A steel pin limits how far a robot's elbow can turn. It runs in an arc-shaped groove, and this part cushions it at each end.

- Groove: 14 mm wide, 14 mm deep, on a 54 mm radius, with full-round ends.
- Pin: Ø12, ending 1 mm above the groove's floor.
- At the end of normal travel, the pin's centre is 4.2° short of the centre of the round end.
- First touch must come 1° later.
- The joint's peak torque is 137 N m, so the pin pushes with 2.5 kN.
- Paint mist and thinner reach the groove.

Two per robot makes 800 a year.

At first touch the pin's centre is 3.2° short of the groove's end, which is 3 mm on a 54 mm radius. The gap between pin and wall is then 7 + 3 − 6 = 4 mm, and that is the pad's thickness at its middle.

The back is a half round of 7 mm radius that fills the groove's end. The front is hollowed to the pin's own 6 mm radius, so the pin lies in a cradle and not on a line.

The section is constant, so I have it extruded in urethane of 95 Shore A and cut to 12 mm lengths. That leaves the pad 2 mm below the groove's mouth. The pin bears on 11 mm of it, and the hollow is 10.4 mm wide at its mouth: 2,540 N / (10.4 × 11 mm) = 22 MPa at peak torque. A full-speed crash will crush it, and it is then replaced. Thinner can swell urethane, so the pads are also checked at each service.

The part in FreeCAD (millimetres):

```python
"""J3 stop pad."""

import math

import FreeCAD as App
import Part
from FreeCAD import Vector

STOPS = {
    "J2": dict(r=57, angle=20, pin=16, groove=18),
    "J3": dict(r=54, angle=160, pin=12, groove=14),
}  # a pin on one side of the joint runs in a groove on the other
STOP_PAD = 12
PAD_THICK = 4  # a crescent that lines the end of the groove and cradles the pin
PAD_OFFSET = {joint: PAD_THICK - (stop["groove"] - stop["pin"]) / 2 for joint, stop in STOPS.items()}  # between the centres of its back and its hollow
joint = "J3"

stop = STOPS[joint]
back = stop["groove"] / 2
hollow = stop["pin"] / 2
tip = math.sqrt(hollow**2 - PAD_OFFSET[joint]**2)  # half the width of the hollow at its mouth

profile = Part.Wire([
    Part.Arc(Vector(0, -back, 0), Vector(back, 0, 0), Vector(0, back, 0)).toShape(),
    Part.LineSegment(Vector(0, back, 0), Vector(0, tip, 0)).toShape(),
    Part.Arc(Vector(0, tip, 0), Vector(hollow - PAD_OFFSET[joint], 0, 0), Vector(0, -tip, 0)).toShape(),
    Part.LineSegment(Vector(0, -tip, 0), Vector(0, -back, 0)).toShape(),
])
pad = Part.Face(profile).extrude(Vector(0, 0, STOP_PAD))

result = pad
Part.show(result)
```
